Behind a robot's column, a hollow post lifts the cable harness to a swivelling conduit that leads to the moving arm. Taking the floor of its socket as zero, the post stands in a metal block with a bore of 42 mm, 30 mm deep, where two M6 set screws press on it at heights 8 and 22. Its top is at 158 mm and receives a conduit fitting with a male M36 x 1.5 thread, 13 mm long. The harness inside is 30 mm across and must not be chafed. Someone may lean on the top with 500 N. The robot stands indoors, and 200 posts are needed a year.

The block's bore and the fitting's thread leave little between them, so this is a length of steel tube, 42 mm outside and 34 inside. The 34 mm bore lies just under the 34.4 mm core of an M36 x 1.5 thread, so the top needs only a light cut to 34.5 mm before it is threaded, and the 30 mm harness has 2 mm of room all round.

A lean of 500 N acts 128 mm above the block. That is 64 N m on a section of 4,150 mm³, or 15 MPa, which plain S235 carries easily. Steel also stands up to the set screws' points.

The lowest 30 mm is skimmed to 41.96 mm to slide into the socket, with a lead-in at its end. Drawn tube may come 0.2 mm under size, which leaves nothing to skim; such a tube gets only its lead-in, and the two set screws press it against the socket's wall. The bore's lower edge is chamfered by 1 mm, because the harness is drawn up past it. The thread runs 16 mm deep, 3 more than the fitting needs, so the fitting seats on the end face. The tube is painted, with the thread and the lowest 30 mm masked, as a coat of paint would take up the 0.04 mm of play in the socket.

The model, in build123d:

```python
"""Riser."""

from build123d import *

FIT = 0.04
BOX_Z = (32, 390)
RISER_D = 42
RISER_BORE = 34
RISER_TOP = 570
RISER_SINK = 30
BLOCK_H = 52
FITTING_THREAD = (36, 1.5, 16)


def turned(profile):
    """A solid of revolution about Z from (diameter, z) corners."""
    with BuildPart() as part:
        with BuildSketch(Plane.XZ):
            with BuildLine():
                Polyline([(d / 2, z) for d, z in profile], close=True)
            make_face()
        revolve(axis=Axis.Z)
    return part.part


RISER_L = RISER_TOP - BOX_Z[1] - BLOCK_H + RISER_SINK

d, (thread, _, depth) = RISER_D - FIT, FITTING_THREAD
with BuildPart() as riser:
    add(turned([(RISER_BORE + 2, 0), (d - 2, 0), (d, 1), (d, RISER_SINK), (RISER_D, RISER_SINK), (RISER_D, RISER_L), (thread, RISER_L),
                (thread, RISER_L - depth), (RISER_BORE, RISER_L - depth), (RISER_BORE, 1)]))

result = riser.part
```
